The cable of an underwater robot leaves through the top of its plastic hood. It needs a guide there, so that it does not saw on the edge of the hole.

- Cable: 7.6 mm, polyurethane jacket. It slides a little, leans to every side as the robot turns, and may be pulled with 300 N; a clamp further in holds it.
- Hood: 3 mm thick, with a 16.5 mm hole that an 8 mm slot enters from one side.
- Inside the hood a plastic locknut, M16 x 1.5 and 5 mm thick, holds the guide.
- A grille's rim stands 14 mm from the hole's axis.
- The guide stays on the cable when the hood comes off.
- Sea water and sun. 300 a year.

The cable rubs here, so the guide is acetal, which is slippery and hardly swells in water. Plain acetal chalks and turns brittle in the sun, so the rod is a black, UV-stabilised grade. At 300 a year it is turned and threaded from rod, without a mould.

The bore is 9 mm, which leaves the cable 1.4 mm of play. From 1 mm below the hood's surface it flares to 13 mm, about 20° to each side, so a leaning cable lies on a cone. Pulled further over, it bears on the rim of the mouth. Left sharp, that rim would be a corner of 110°, which would cut into the jacket under 300 N. So both edges of the head's top have a 2 mm radius, which opens the mouth to 16.8 mm, and the inner end of the bore has a 1 mm radius. The two radii on top take 1.4 and 2 mm of its 4 mm width.

The head is 22 mm across and 6 mm high. It laps the hole by 2.75 mm, except at the slot, and stays 3 mm clear of the grille.

The shank is 13 mm long. Past the 3 mm hood, 10 mm remain for the 5 mm nut, and the end is chamfered to start it. The thread stops at the hood's inner face, and a 13.8 mm neck passes through the wall.

CAD program (CadQuery, mm):

```python
"""Tether bush. Guides the tether through the crown, in a bore that flares toward the sea; its shank is M16 x 1.5. Turned from black, UV-stabilised acetal rod."""

import cadquery as cq

WALL = 3
BUSH_HEAD_D = 22
BUSH_HEAD = 6
BUSH_SHANK = 13
BUSH_ROUND = 2  # on both edges of the head's top, where a hard-pulled cable bears
BORE_ROUND = 1  # at the bore's inner end

points = [
    (4.5, -BUSH_SHANK),
    (7, -BUSH_SHANK),
    (8, 1 - BUSH_SHANK),
    (8, -WALL),
    (6.9, -WALL),
    (6.9, 0),
    (BUSH_HEAD_D / 2, 0),
    (BUSH_HEAD_D / 2, BUSH_HEAD),
    (7, BUSH_HEAD),
    (4.5, -1),
]

result = (
    cq.Workplane("XZ")
    .polyline(points)
    .close()
    .revolve(360, (0, 0), (0, 1))
    .faces(">Z")
    .edges()
    .fillet(BUSH_ROUND)
    .faces("<Z")
    .edges(cq.selectors.RadiusNthSelector(0))
    .fillet(BORE_ROUND)
)
```
